Behind the gate of a DN100 vacuum valve, a second plate takes the locking force and leans on the opposite port flange. Let its inner face be z = 0, outward positive, with x along the closing stroke. Six hard 6 mm balls touch it at (22.5, ±17), (-7, ±34) and (-32, ±17) mm, and at rest they stand 1.9 mm into it. They then roll 10.5 mm toward +x, and must lift the plate by 1.9 mm and stay there without outside force. Lifted, the plate bears on a flat ring, 100.8 to 113.8 mm in diameter, 5 mm out from z = 0. A strap 38 mm long lies across its centre, and a 1 mm spring tip needs room between strap and plate. The load reaches about 2 kN. Gas must pass freely through to the gate. It works ungreased in ultra-high vacuum; 1,000 a year.

The balls need smooth ramps in a thin, stiff disc, so I press it from 3 mm 316L sheet. Laser-cut blanks suit 1,000 a year.

- **Rim:** the 110 mm disc overlaps the bearing ring. Its rim is raised 2 mm on a 24° cone, which with the sheet makes the 5 mm needed and stiffens the disc.
- **Ramps:** each ball rests in a detent of 5 mm radius, 1.9 mm deep. The tail leaves at about 24° and flattens over an 18 mm radius, so the push needed falls as the load rises.
- **Lock:** a dip 0.05 mm deep, 10.5 mm along from each detent, holds the ball past the crest.
- **Centre:** an arch 2.5 mm high gives the spring tip its room above the strap.
- **Vents:** three 14 mm holes are pierced after forming, so that pressing does not distort them.

The hard balls will bed a track into this soft steel. I accept that for a plate that presses easily.

The part in CadQuery (millimetres):

```python
"""Counter plate."""

from math import acos, degrees, radians, tan
import cadquery as cq

LOCK = 10.5
PLATE_D, RIM_R, DISH_BEND = 110, 49.5, 3
COUNTER_RISE = 2
COUNTER_SLOPE = 24
PLATE_T = 3  # stiff enough to keep the seal squeezed against 1.6 bar
LIFT = 1.9
BALLS = [(x, s * y) for x, y in ((22.5, 17), (-7, 34), (-32, 17)) for s in (1, -1)]
DETENT_R, DETENT_BLEND = 5, 7
CREST_R, RUN_OUT = 18, 0.02  # the ramp flattens out over this radius while the seal is squeezed
RAMP = degrees(acos(1 - (LIFT + RUN_OUT) / (CREST_R + DETENT_R)))
DIP, DIP_R = 0.05, 20  # past the crest each ball drops into a coined dip, which keeps the valve locked without air
ARCH_R, ARCH_H, ARCH_W, BLEND = 15.5, 2.5, 11.5, 1.5
INNER_BLEND = 3.5
VENTS, VENT_D = [(19.5, 35), (19.5, -35), (-39, 0)], 14


def outlines(body):
    """Outlines of the drops and, last, of the arch on the plate's flat."""
    flat = body.faces("|Z").faces(">Z[1]").val()
    return sorted(flat.innerWires(), key=lambda w: w.Length())


def plate_form(rise, slope, skin, radius=PLATE_D / 2):
    """All that lies under a pressed plate's inner face (skin 0) or outer face (skin = PLATE_T)."""
    knee = RIM_R - skin * tan(radians(slope / 2))
    foot = knee - rise / tan(radians(slope))

    # a drop, whose hollow tail is the ball's ramp
    axis_x = -(CREST_R + DETENT_R)
    detent = (
        cq.Workplane(cq.Plane(origin=(0, 0, 0), xDir=(0, 0, -1), normal=(1, 0, 0)))
        .circle(DETENT_R + skin)
        .revolve(RAMP, (axis_x, 0, 0), (axis_x, -1, 0))
    )
    nose = cq.Workplane(cq.Plane(origin=(0, 0, 0), xDir=(0, 0, -1), normal=(-1, 0, 0))).sphere(
        DETENT_R + skin, angle1=0, angle2=90
    )
    detent = detent.union(nose).rotate((0, 0, 0), (0, 1, 0), RAMP).translate((0, 0, LIFT - DETENT_R))

    profile = (
        cq.Sketch()
        .polygon([(0, -35), (radius, -35), (radius, rise + skin), (knee, rise + skin), (foot, skin), (0, skin), (0, -35)])
        .vertices(cq.NearestToPointSelector((foot, skin, 0)))
        .fillet(DISH_BEND + PLATE_T - skin)
        .reset()
        .vertices(cq.NearestToPointSelector((knee, rise + skin, 0)))
        .fillet(DISH_BEND + skin)
        .reset()
    )
    body = cq.Workplane("XZ").placeSketch(profile).revolve(360, (0, 0, 0), (0, 1, 0))
    for x, y in BALLS:
        body = body.union(detent.translate((x, y, 0)))

    # the arch gives the spring's tip room over the strap
    half, crown = ARCH_W / 2 + skin * tan(radians(22.5)), ARCH_R + skin
    arch = (
        cq.Workplane("XY", origin=(0, 0, ARCH_H - ARCH_R))
        .polyline([(0, -half - 5), (crown - 5, -half - 5), (crown, -half), (crown, half), (crown - 5, half + 5), (0, half + 5)])
        .close()
        .revolve(360, (0, 0, 0), (0, 1, 0))
    )
    body = body.union(arch)
    body = (
        body.edges()
        .filter(lambda e: e.geomType() == "CIRCLE" and abs(e.radius() - crown) < 0.01)
        .fillet(BLEND + skin)
    )
    drops = outlines(body)[:-1]
    body = body.newObject([e for drop in drops for e in drop.Edges()]).fillet(DETENT_BLEND - skin)
    body = body.newObject(outlines(body)[-1].Edges()).fillet(BLEND if skin else INNER_BLEND)
    if not skin:
        dips = (
            cq.Workplane("XY", origin=(0, 0, DIP - DIP_R))
            .pushPoints([(x + LOCK, y) for x, y in BALLS])
            .sphere(DIP_R, angle1=80, angle2=90)
        )
        body = body.union(dips)
    return body


vents = cq.Workplane("XY").pushPoints(VENTS).circle(VENT_D / 2).extrude(20, both=True)

result = (
    plate_form(COUNTER_RISE, COUNTER_SLOPE, PLATE_T)
    .cut(plate_form(COUNTER_RISE, COUNTER_SLOPE, 0))
    .cut(vents)
)
```
